This rocker opens and closes two contact arms in a breaker pole. Positions are from its 3 mm shaft and the pole's mid-plane, arms level. The arms, 2 mm thick, turn on the same shaft 4 mm left and 7.5 mm right, and the rocker presses them open on their top edges, 2.5 mm up, behind the shaft; a spring 4.4 mm across stands on each arm's tail, 7 mm in front and 2 mm up, needs 10 mm of length and pushes up with 16 N. A latch plate with a 3.2 mm bore pivots 8.6 mm in front and 8 mm down, at 0.6 to 2.1 mm right; a link's end stands 1 mm out of its left face, 7 mm from that pivot; it starts 4.9 mm in front of the pivot and 5 mm above it, and swings 65 degrees forward and down with the plate. A release lever with a 5.2 mm bore turns about the shaft, from 0.6 to 6.4 mm right; its return spring, 3.3 mm across, stands on it 2.4 mm right, 7 mm in front and 3 mm up, and needs 9 mm of length. An opening spring, 4.4 mm across, pushes up with 7 N, 17 mm in front and 4 mm left; off, its top stands 4 mm down. Off, the rocker rests against a stop in the housing, 2 mm down, 13 to 17 mm in front and from 2.2 mm left outward. The rocker swings 19.5 degrees; off, with its rear 16.5 degrees down, it must fill a window 8.8 x 3.2 mm, centred 3.6 mm right and 2 mm down, 26 mm in front. Yearly need: 180,000.

So many seats and pivots in one insulating piece call for a moulding, in PA6-GF30 V0 for stiffness. It is built on a web 1.9 mm thick, where the mould parts.

The two arm springs push at different distances from the web and would tip it. The hub therefore reaches from arm to arm, 9.3 mm, and its right end, 5 mm in diameter, is also the journal of the release. A bridge 12 mm above the shaft gives both springs their 10 mm, and the release's return spring its 9 mm.

The latch turns on a moulded 3 mm peg beside a small stop. A groove 1.1 mm deep clears the end of the link.

The signal is a curved flag at 25 mm radius, moulded on in green. Off, it covers the window; on, its top edge lies at least 7.6 mm below the shaft, clear of the window's lower edge at 3.6 mm.

The model, in build123d:

```python
"""Carrier. Carries latch, release and contact springs, and shows its flag in the window."""

from math import copysign, cos, radians, sin
from build123d import *

POLE = 27
WALL = 2
DRAFT = 0.6
PLAY = 0.1
HALF = POLE / 2
NOSE = (36, 81)  # bottom and top of the housing's front, in the housing's own heights, as is SHAFT; the opening spring stands on its floor
SHAFT = (0, 56)
PIN_D = 3
SWING = 16.5
LATCH_SWING = 65
LINK_D = 1.5
LATCH_PEG = (-8.6, -8)
LATCH_EYE = (-13.5, -3)
WEB_X = (-1.5, 0.4)
LATCH_X = (0.6, 2.1)
MAIN_X, BYPASS_X = -4, 7.5
ARM_T = 2
ARM_TOP = 2.5
ARM_TAIL = (-7, 2)
CROSSBAR = 12
FLAG_R = 25
BUSH_R, BUSH_X, SEAT_REACH = 2.5, BYPASS_X - ARM_T / 2 - PLAY, 2.4
OPENER_Y, OPENER_L = -17, 14


def turned(point, angle, about=(0, 0)):
    """A point of a piece that is turned by angle and has its pivot at about."""
    c, s = cos(radians(angle)), sin(radians(angle))
    return about[0] + point[0] * c - point[1] * s, about[1] + point[0] * s + point[1] * c


def side(x=0):
    return Plane.YZ.offset(x)


def span(u0, v0, u1, v1, mode=Mode.ADD):
    """A rectangle between two corners."""
    Polygon((u0, v0), (u1, v0), (u1, v1), (u0, v1), align=None, mode=mode)


def disc(at, radius, mode=Mode.ADD):
    with Locations(at):
        Circle(radius, mode=mode)


def drafted(part, amount, mode=Mode.ADD):
    """Extrudes the last sketch of a part so that it narrows by the mould's draft."""
    plane = part.pending_face_planes[0]
    prisms = extrude(amount=amount, mode=Mode.PRIVATE).solids()
    add([p.draft(p.faces() - p.faces().filter_by(plane), plane, copysign(DRAFT, amount)) for p in prisms], mode=mode)


y = ARM_TAIL[0]
bridge = [(y - 3.6, CROSSBAR - 1), (y - 2.4, CROSSBAR - 1), (y - 2.4, CROSSBAR), (y + 2.4, CROSSBAR), (y + 2.4, CROSSBAR - 1),
          (4.2, 4.6), (4.2, ARM_TOP), (7, ARM_TOP), (7, 5.4), (y + 3, CROSSBAR + 2), (y - 3.6, CROSSBAR + 2)]
seat = NOSE[0] + WALL + OPENER_L - SHAFT[1]
with BuildPart() as carrier:
    with BuildSketch(side(WEB_X[0])):
        Polygon(*bridge[7:], (y - 3.6, -2), (-18, -7), (-23, -7.6), (-21.4, -11.4), (-13, -9.5), LATCH_PEG, (2, -3), align=None)
        Circle(3.6)
        disc(LATCH_PEG, 3)
    extrude(amount=WEB_X[1] - WEB_X[0])
    with BuildSketch(side(WEB_X[0])) as wings:
        Polygon(*bridge, align=None)
    drafted(carrier, BYPASS_X + SEAT_REACH - WEB_X[0])
    extrude(wings.sketch, MAIN_X - SEAT_REACH - WEB_X[0], taper=DRAFT)
    for x, s in (BYPASS_X, 1), (MAIN_X, -1):  # beyond the arms only the seats stay, which screen the springs from the trip magnet's steel yoke, above and behind them
        with BuildSketch(side(x + s * ARM_T / 2)):
            span(y + 3.6, 0, CROSSBAR, CROSSBAR + 2)
        extrude(amount=s * SEAT_REACH, mode=Mode.SUBTRACT)
    with BuildSketch(side(WEB_X[0])):  # flag
        Circle(FLAG_R)
        Circle(FLAG_R - 1.6, mode=Mode.SUBTRACT)
        Polygon((0, 0), turned((30, 0), 179.5 + SWING), turned((30, 0), 190 + SWING), align=None, mode=Mode.INTERSECT)
    drafted(carrier, 10.5)
    with BuildSketch(side(WEB_X[0])), Locations(Rot(Z=SWING) * Pos(OPENER_Y, seat)):  # seat of the opening spring
        span(-3.4, -0.8, 3.4, 2)
        span(-2.4, -1, 2.4, 0, Mode.SUBTRACT)
    drafted(carrier, -4.8)
    with BuildSketch(side(WEB_X[0])):
        Circle(3.2)
    extrude(amount=MAIN_X + ARM_T / 2 + PLAY - WEB_X[0])
    with BuildSketch(side(WEB_X[1])):  # the hub reaches from arm to arm, so that the springs can't tip it; the release turns on it
        Circle(BUSH_R)
    drafted(carrier, BUSH_X - WEB_X[1])
    with BuildSketch(side(WEB_X[1])):
        disc(LATCH_PEG, PIN_D / 2)
        span(LATCH_PEG[0] + 3.25, -5, -4, -3)  # stop of the latch
    extrude(amount=LATCH_X[1] - WEB_X[1])
    eye = Vector(LATCH_EYE) - LATCH_PEG
    with BuildSketch(side(WEB_X[1])):  # groove for the end of the link
        with BuildLine():
            ThreePointArc(*[turned((eye.X, eye.Y), angle, LATCH_PEG) for angle in (-10, 30, LATCH_SWING + 12)])
        trace(line_width=LINK_D + 0.8)
    extrude(amount=-1.1, mode=Mode.SUBTRACT)
    with BuildSketch(side()):
        Circle(PIN_D / 2 + PLAY)
    extrude(amount=HALF, both=True, mode=Mode.SUBTRACT)

result = carrier.part
```
